- The face on which a robot arm's users bolt their tools, to ISO 9409-1-50-4-M6: four M6 threads and a 6 mm pin hole on a 50 mm circle, a 31.5 mm recess and a 63 mm spigot. Tools are changed often.
- Behind it, 11 mm from the tool face, sits a force sensor with an 80 mm face. It has a 20 mm centring recess, 2.5 mm deep, and six M3 threads, 7.5 mm deep, at 36.5 mm radius, the first at 0°.
- All load must pass through the sensor. A fixed housing, 91 mm across, surrounds it and starts 11.6 mm from the tool face; the part must not touch it.
- The screws to the sensor go in from the tool's side, and must not hinder a tool.
- Load: 16 kg centred 75 mm out, so 157 N and 12 N m at the face.
- The tool is earthed through this part, from the sensor's screws to the tool's.
- Solvent mist. 1,000 a year.

The standard fixes the front, so the work lies in joining it to the sensor within 11 mm. The flange is turned from 7075-T6, whose threads stand frequent tool changes better than a softer alloy's, and anodised. The M6 threads and the seats of the countersunk screws are cut after anodising and stay bare, as the coating would cut off the tool's earth.

The 63 mm spigot stands 6.5 mm high. The M6 threads pass through it and so get the full 11 mm. A tool's screws may go in 10 mm at most: beyond 11 mm they would press on the sensor and force the flange off it. The recess is 6 mm deep and leaves 5 mm of floor.

Outside the spigot a 4.5 mm rim takes six countersunk M3 screws, whose heads lie behind the tool's seat. With 14 N m at the sensor, the worst screw pulls 2 × 14 / (6 × 0.0365) = 130 N.

A 19.96 mm pilot, 2 mm high, centres the flange in the sensor. The outside is 91 mm, flush with the housing, and the back ends at 11 mm. That leaves a 0.6 mm gap, so no force bypasses the sensor.

The part in CadQuery (millimetres):

```python
"""Tool flange."""

import cadquery as cq

LEAD = 0.5  # lead-in chamfer
EDGE = 0.3
SLIP = 0.04  # play of a spigot, on its diameter
CLEARANCE = {2: 2.4, 3: 3.4, 4: 4.5, 5: 5.5, 6: 6.6, 8: 8.5, 10: 11}
COUNTERSINK = 6.8
TOOL_PCD, TOOL_SPIGOT, TOOL_RECESS, TOOL_PIN = 50, 63, 31.5, 6  # ISO 9409-1-50-4-M6
TOOL_R = 45.5
TOOL_SPIGOT_H = 6.5
TOOL_RECESS_H = 6
TOOL_FLANGE_T = 11
SENSOR_SCREW_R = 36.5
SENSOR_PILOT = 20


def tool_flange_profile():
    pilot = (SENSOR_PILOT - SLIP) / 2
    recess, spigot = TOOL_RECESS / 2, TOOL_SPIGOT / 2
    top = TOOL_FLANGE_T + 2
    return [
        (0, TOOL_RECESS_H),
        (recess, TOOL_RECESS_H),
        (recess, LEAD),
        (recess + LEAD, 0),
        (spigot - LEAD, 0),
        (spigot, LEAD),
        (spigot, TOOL_SPIGOT_H),
        (TOOL_R - 1, TOOL_SPIGOT_H),
        (TOOL_R, TOOL_SPIGOT_H + 1),
        (TOOL_R, TOOL_FLANGE_T - EDGE),
        (TOOL_R - EDGE, TOOL_FLANGE_T),
        (pilot, TOOL_FLANGE_T),
        (pilot, top - LEAD),
        (pilot - LEAD, top),
        (0, top),
    ]


flange = (
    cq.Workplane("XZ")
    .polyline(tool_flange_profile())
    .close()
    .revolve(360, (0, 0, 0), (0, 1, 0))
)

# tool screws and locating pin
top_plane = cq.Workplane("XY", origin=(0, 0, TOOL_FLANGE_T + 2))
flange = flange.copyWorkplane(top_plane).polarArray(TOOL_PCD / 2, 45, 360, 4).hole(6)
flange = flange.copyWorkplane(top_plane).pushPoints([(0, TOOL_PCD / 2)]).hole(TOOL_PIN)

# sensor screws, countersunk from the tool side
screw_plane = cq.Workplane(cq.Plane((0, 0, TOOL_SPIGOT_H), (1, 0, 0), (0, 0, -1)))
flange = (
    flange.copyWorkplane(screw_plane)
    .polarArray(SENSOR_SCREW_R, 0, 360, 6)
    .cskHole(CLEARANCE[3], COUNTERSINK, 90)
)

result = flange
```
